- Gives a light toy car its grip on smooth classroom floors.
- Datum: the inner side of the wheel, z outward.
- The hub it sits on is 25.6 mm across at z = 0 and tapers by 1° per side. At z = 7.2 it steps down to 22 mm, with a 0.4 mm bevel on the shoulder's edge, and it ends at z = 10.5.
- A child stretches the tyre over the hub from the outer side, by hand and without glue. It has to find its place by itself and stay there.
- Rolling diameter: 30 to 31 mm, which sets the car's speed and floor clearance.
- Load: about 0.4 N in normal running, 12.5 N when someone leans on the car. Drive at a rear wheel is at most 1.1 N.
- Up to 1.1 m/s, dry, indoors.
- Four per car: 40,000 a year.

Grip and stretch both call for a soft elastic material. TPE has both and is injection moulded like any plastic, without curing.

The bore copies the hub's step but is 1 mm smaller on diameter, a stretch of 4 to 5%. That holds the tyre without glue. Pushed on from outside, its inner step meets the hub's shoulder and stops. The tyre is 10 mm wide, 0.25 mm short of the hub's face at z = 10.5.

The stepped bore narrows one way only, so a single core forms it and draws out at the wide end. The wall is 2.7 mm over the drum and 4.5 mm over the rim, measured before stretching. The outside is moulded at 30 mm and grows by about 0.8 mm on the hub.

The tread has three ring grooves, 0.5 mm wide and 0.4 mm deep, and four staggered rows of 30 cross grooves. Those shallow ribs in the mould can be stripped from soft TPE. The edges are rounded to 1.3 mm.

The part in CadQuery (millimetres):

```python
"""Tyre. Drawn with its bore as moulded, before it is stretched over the hub"""

import math
import cadquery as cq

LEAD_IN = 0.4  # bevel on the edge of the hub's shoulder, which the bore copies
WHEEL_D = 30
DRAFT = 1
WHEEL_W = 10.5
DRUM_D = 25.6
DRUM_W = 7.2
RIM_D = 22
TYRE_W = 10
TYRE_STRETCH = 1  # on diameter
TYRE_SHOULDER_R = 1.3
TREAD_DEPTH = 0.4
GROOVE_W = 0.5
GROOVE_PITCH = 2.2
TREAD_BLOCKS = 30


def lean(height):
    """How far a drafted wall leans over that height."""
    return height * math.tan(math.radians(DRAFT))


def tyre_seat(less=0):
    """(r, z) of the hub's outside, from the drum's open end over its shoulder to the rim's edge."""
    drum, rim = (DRUM_D - less) / 2, (RIM_D - less) / 2
    top = drum - lean(DRUM_W)
    return [(drum, 0), (top, DRUM_W - LEAD_IN), (top - LEAD_IN, DRUM_W), (rim, DRUM_W), (rim - lean(WHEEL_W - DRUM_W), WHEEL_W)]


r, middle = WHEEL_D / 2, WHEEL_W / 2
rows = [0, middle - GROOVE_PITCH, middle, middle + GROOVE_PITCH, WHEEL_W]

tyre = (
    cq.Workplane("XZ")
    .polyline([*tyre_seat(TYRE_STRETCH), (r, WHEEL_W), (r, 0)])
    .close()
    .revolve(360, (0, 0, 0), (0, 1, 0))
    .intersect(cq.Workplane("XY", origin=(0, 0, middle)).box(2 * WHEEL_D, 2 * WHEEL_D, TYRE_W))
    .edges(cq.selectors.RadiusNthSelector(-1))
    .fillet(TYRE_SHOULDER_R)
)
tyre = tyre.cut(
    cq.Workplane("XZ")
    .pushPoints([(r, z) for z in rows[1:-1]])
    .rect(2 * TREAD_DEPTH, GROOVE_W)
    .revolve(360, (0, 0, 0), (0, 1, 0))
)

# Cross grooves, staggered from row to row
for k, (start, end) in enumerate(zip(rows, rows[1:])):
    tyre = tyre.cut(
        cq.Workplane("XY", origin=(0, 0, start))
        .polarArray(r, (k % 2 + 0.5) * 180 / TREAD_BLOCKS, 360, TREAD_BLOCKS)
        .rect(1.5 * TREAD_DEPTH, GROOVE_W)
        .extrude(end - start)
    )

result = tyre
```
